Each of the four folding arms of a spraying drone needs two of these, so 4,000 a year: one is the vertical pivot, the other the stop that the arm's ears meet at 90°. Measured from the arm's axis, the fixed fork has ears from z = 21.5 to 24.5 above and the same below, with reamed 6 H7 holes. The arm's own ears lie between them, from 18.35 to 21.35. The rotor's full thrust of 124 N acts 350 mm out, which puts about 550 N of shear between neighbouring ears. The pin must not shake out in flight, must come out for a change of arm, and gets wet with rain and chemicals.

The joint's 43 N m splits over two sides and reaches the pin as 550 N between ears whose middles are 3.15 mm apart. That bends a 6 mm pin with about 83 MPa, so strength is no problem. Wear and corrosion are, because aluminium ears turn on it.

I turn it from 420 stainless bar that is bought hardened and tempered to 800 MPa. It then needs no heat treatment afterwards that could bend it.

The shank is 5.96 mm, a close running fit in the reamed holes. A head of 10 x 2 mm rests on the upper ear, and a 5 mm groove just below the lower one takes an E-clip. There is 49.2 mm between head and groove for ears that measure 49 mm overall, so the clip goes on without force. The tip has a 0.5 mm chamfer to find four ears in line.

CAD program (CadQuery, mm):

```python
"""Hinge pin, head up. z = 0 is the underside of the head, which lies on the upper ear, 24.5 above the arm's axis."""

import cadquery as cq

KNUCKLE_Z = 24.5
PIVOT_D = 6
PIVOT_HEAD, PIVOT_PLAY, CLIP_GROOVE, CLIP_T = (10, 2), 0.04, 5, 0.7  # groove to DIN 6799


def turned(profile):
    """Revolves an outline of (radius, z) about z."""
    return cq.Workplane("XZ").polyline(profile).close().revolve(360, (0, 0), (0, 1))


PIVOT_GRIP = 2 * KNUCKLE_Z + 0.2
PIVOT_L = PIVOT_GRIP + CLIP_T + 0.05 + 2

r, head = (PIVOT_D - PIVOT_PLAY) / 2, PIVOT_HEAD[0] / 2
result = turned([(0, PIVOT_HEAD[1]), (head - 0.5, PIVOT_HEAD[1]), (head, PIVOT_HEAD[1] - 0.5), (head, 0), (r, 0), (r, -PIVOT_GRIP), (CLIP_GROOVE / 2, -PIVOT_GRIP),
                 (CLIP_GROOVE / 2, -PIVOT_L + 2), (r, -PIVOT_L + 2), (r, -PIVOT_L + 0.5), (r - 0.5, -PIVOT_L), (0, -PIVOT_L)])
```
